This is the open-topped body of a small tracked crop sprayer, 271 kg when loaded, and 100 are needed a year. Measure x from the middle, y back from the deck's front edge and z up from the ground: front and rear plates close it at y = 97 and 1,037, a deck 520 wide lies on it at z = 326 back to y = 458, and a tank tray 449 wide follows, with a gutter 15 deep across y = 452 to 472. The deck's M6 screws stand at x = ±248 and the tray's at ±208. Each side takes a drive with an 80 mm spigot and four M8 screws on a 100 mm circle at y = 230, z = 148.6, and the sprocket pulls up to 5.8 kN, 107 mm outside the wall. Inside each side a 6 mm doubler, 156 long and 123 high, is welded on round the drive's hole, and on top of it a 50 x 25 x 1.5 tube, welded to the side, runs from the front plate to a bulkhead at y = 578. Two 60 x 30 cross members pass through at y = 610 and 900, centred on z = 193. The tracks are 490 apart and reach z = 297, and mud, rain and spilt spray get in.

Floor, both sides and the rims are one sheet of S235, 2.5 mm thick, laser-cut and folded. The long corners are bends, so they need no seams, and at 100 a year there is no press tool to pay for.

The body is 456 wide, which leaves 17 mm to each track. The rims turn opposite ways. In front they go outward to x = ±260, under the deck's screws, and pass about 26 mm above the tracks. Behind the gutter they turn 30 mm inward, under the narrower tray. A notch between the two lets the gutter spill outside.

The sides are cut back at the front for a sloping chin. The drive seats are 80.5 mm holes. The sprocket's pull tilts each seat with about 620 Nm, which is too much for the 2.5 mm side alone, so the doubler and the tube above it must be welded in before a drive is fitted. The cross members get 0.5 mm of room for welding. Twelve 8.7 mm holes in the rims take pressed-in M6 nuts. Six drain holes in the floor let spilt liquid out.

The part in CadQuery (millimetres):

```python
"""Hull tub."""

from math import pi, sqrt
import cadquery as cq

BOTH = (1, -1)
CLEAR = {3: 3.4, 4: 4.5, 5: 5.5, 6: 6.6, 8: 9, 10: 11, 16: 17}  # ISO 273 medium, but fine for M16
CLINCH_HOLE = {4: 5.4, 5: 6.4, 6: 8.7}
LINK = 72
TEETH = 10
TREAD = 34
PITCH_R = TEETH * LINK / 2 / pi
SPROCKET_Y, SPROCKET_Z = 230, PITCH_R + TREAD
HULL_HALF, HULL_T, END_T, HULL_FRONT, HULL_REAR = 228, 2.5, 3, 97, 1040
BELLY, CHIN_Y, CHIN_Z, RIM = 82, 146, 128, 326
FLOOR = BELLY + HULL_T
LEDGE = 30  # inward flange under the tank
CROSS_W = 60
CROSS_H = 30
CROSS_YS = (610, 900)
DRAINS = [(s * 90, 550, 10) for s in BOTH] + [(s * 150, y, 16) for s in BOTH for y in (660, 1000)]  # with their sizes
DECK_HALF = 260
DECK_SCREWS = [(s * 248, y) for s in BOTH for y in (112, 210, 327, 442)]
GUTTER_Y = (452, 472)
GUTTER_H = 15
FRAME_TOP = 178
CROSS_Z = FRAME_TOP + CROSS_H / 2
WALL_HOLE = 80.5
DRIVE_PCD = 100
SHROUD_FRONT = 460
TANK_Y = (SHROUD_FRONT + HULL_REAR) / 2
TRAY_SCREWS = [(s * 208, TANK_Y + k * 268) for s in BOTH for k in BOTH]

rear, neck, ear = HULL_REAR - END_T, RIM - GUTTER_H - 0.2, RIM - HULL_T
a, b = GUTTER_Y[0] - 0.5, GUTTER_Y[1] + 0.5  # the gutter's notch
ledge = HULL_HALF - LEDGE
inner, outer = HULL_T, 2 * HULL_T  # bend radii
bend_x, bend_z = HULL_HALF + inner, ear - inner  # centre of the ear's bend

# side view of the walls, up to the ears' bends
side = (
    cq.Workplane("YZ")
    .polyline([
        (CHIN_Y, BELLY), (rear, BELLY), (rear, RIM), (b, RIM), (b, neck), (a, neck),
        (a, bend_z), (HULL_FRONT, bend_z), (HULL_FRONT, CHIN_Z), (CHIN_Y, BELLY + 7),
    ])
    .close()
    .extrude(HULL_HALF, both=True)
    .edges(cq.selectors.BoxSelector((-1, a - 1, neck - 1), (1, b + 1, neck + 1)))
    .fillet(2)
)

# belly, walls and ledges
hull = (
    cq.Workplane("XZ", origin=(0, rear, (BELLY + RIM) / 2))
    .rect(2 * HULL_HALF, RIM - BELLY)
    .extrude(rear - HULL_FRONT)
    .edges("|Y")
    .fillet(outer)
    .faces("<Y or >Y")
    .shell(-HULL_T)
    .intersect(side)
    .cut(cq.Workplane("XY").box(2 * ledge, rear, HULL_T, centered=(True, False, False)).translate((0, 0, ear)))
)

# outward ears under the deck
k = sqrt(0.5)
flange = (
    cq.Workplane("XZ", origin=(0, a, 0))
    .moveTo(bend_x - outer, bend_z)
    .threePointArc((bend_x - outer * k, bend_z + outer * k), (bend_x, RIM))
    .lineTo(DECK_HALF, RIM)
    .lineTo(DECK_HALF, ear)
    .lineTo(bend_x, ear)
    .threePointArc((bend_x - inner * k, bend_z + inner * k), (HULL_HALF, bend_z))
    .close()
    .extrude(a - HULL_FRONT)
    .edges("|Z and >X and >Y")
    .fillet(6)
    .edges("|Z and >X and <Y")
    .fillet(5)
)
hull = hull.union(flange).union(flange.mirror("YZ"))

# drive seats and cross members
seats = (
    cq.Workplane("YZ", origin=(0, SPROCKET_Y, SPROCKET_Z))
    .circle(WALL_HOLE / 2)
    .polarArray(DRIVE_PCD / 2, 45, 360, 4)
    .circle(CLEAR[8] / 2)
    .extrude(HULL_HALF, both=True)
)
hull = hull.cut(seats)
for y in CROSS_YS:
    hull = hull.cut(
        cq.Workplane("XY")
        .box(2 * HULL_HALF, CROSS_W + 0.5, CROSS_H + 0.5)
        .edges("|X")
        .fillet(4)
        .translate((0, y, CROSS_Z - 0.25))
    )

hull = hull.cut(
    cq.Workplane("XY", origin=(0, 0, RIM))
    .pushPoints(DECK_SCREWS + TRAY_SCREWS)
    .circle(CLINCH_HOLE[6] / 2)
    .extrude(-HULL_T)
)
for x, y, d in DRAINS:
    hull = hull.cut(cq.Workplane("XY", origin=(x, y, FLOOR)).circle(d / 2).extrude(-HULL_T))

result = hull
```
